This is the standing axle of a conveyor roller, 50,000 a year, used in dry halls. Measured from mid-length, each end carries a ball bearing (12 mm bore, 0.3 mm chamfer, 14 mm abutment) whose inner ring spans 103 to 111 mm. The ring slides on the axle, and the two rings need 0.55 mm of total end play against it. A collar with a 10 H7 bore, 0.2 mm chamfer and 7 mm length is pressed on from the end and must seat at 112 mm. Beyond it come an M10 thin nut, a 2.5 mm rail with its inner face 127 to 129 mm out, and an M10 nut 8.4 mm high tightened to 20 Nm. Each bearing brings 500 N across the axle and up to 100 N inward along it.

The worst bending is 500 N × (129 − 107) mm = 11 Nm. On the M10 root that is 206 MPa, and the tightened nut adds about 191 MPa of tension. Drawn C45, yielding at about 500 MPa, carries both.

The bar stays as drawn at 14 mm, which is the bearing's abutment, so only the ends are turned. Shoulders at 102.725 mm leave 0.275 mm at each ring. The 11.99 mm journals let the rings slide and run to 112 mm, so the collar stops 1 mm clear of the ring. The collar's seat is 10.025 mm for a light press fit, and the thread beyond is no larger than 10 mm, so the collar passes over it. Short tapers lead onto journal and seat. Root radii of 0.2 mm clear the chamfers of ring and collar.

At 282 mm overall, the end, chamfer included, stands 1.1 mm past the outer nut at the widest rails. The finish is oil, because plating of uneven thickness would disturb the fits of bearing and collar.

The model, in build123d:

```python
"""Shaft. Drawn bar, stepped down at each end to the bearing's journal, the collar's seat and the thread."""

from math import radians, tan
from build123d import *

TUBE_L = 232
BEARING_BORE = 12
BEARING_W = 8
BEARING_DEPTH = 9  # of its middle under the tube's end
SHAFT_L = 282
SHAFT_D = 14  # the abutment of a 6001
THREAD_D = 10  # ISO 261 M10 x 1.5 - 6g, for rail holes of 10.5
PITCH = 1.5
THREAD_L = 23  # its last turn lies inside the collar
TIP_CHAMFER = 1
LEAD_IN = 0.5  # onto the journal and the collar's seat
LEAD_ANGLE = 15
SLIP = 0.01  # the standing inner ring slides on its journal
END_PLAY = 0.55  # between shoulders and inner rings; the bearings add about 0.15
JOURNAL_OUT = 1  # past the bearing, so that the collar and a tight nut never reach it
ROOT_R = 0.2  # in every corner that a bearing or collar seats in
COLLAR_FIT = 0.025  # interference between the bare shaft and the plated collar
JOURNAL_D = BEARING_BORE - SLIP
JOURNAL_END_D = JOURNAL_D - 2 * LEAD_IN * tan(radians(LEAD_ANGLE))
COLLAR_SEAT_D = THREAD_D + COLLAR_FIT
LEDGE_Z = BEARING_W / 2
COLLAR_TAIL = LEDGE_Z + JOURNAL_OUT
BEARING_X = TUBE_L / 2 - BEARING_DEPTH
SHOULDER_X = BEARING_X - BEARING_W / 2 - END_PLAY / 2
JOURNAL_X = BEARING_X + COLLAR_TAIL
RUN_OUT_X = SHAFT_L / 2 - THREAD_L - PITCH


def corner(outline, r, z):
    """The corner of a half section that is nearest to (r, z)."""
    return outline.vertices().sort_by_distance((r, z, 0))[0]


bar, journal, seat, thread, tip = SHAFT_D / 2, JOURNAL_D / 2, COLLAR_SEAT_D / 2, THREAD_D / 2, SHAFT_L / 2
with BuildPart() as shaft:
    with BuildSketch(Plane.XZ) as section:
        Polygon((0, 0), (bar, 0), (bar, SHOULDER_X), (journal, SHOULDER_X), (journal, JOURNAL_X - LEAD_IN),
                (JOURNAL_END_D / 2, JOURNAL_X), (seat, JOURNAL_X), (seat, RUN_OUT_X - LEAD_IN),
                (thread, RUN_OUT_X), (thread, tip), (0, tip), align=None)
        fillet([corner(section, journal, SHOULDER_X), corner(section, seat, JOURNAL_X)], ROOT_R)
        chamfer(corner(section, thread, tip), TIP_CHAMFER)
    revolve(axis=Axis.Z)
    mirror(about=Plane.XY)

result = shaft.part
```
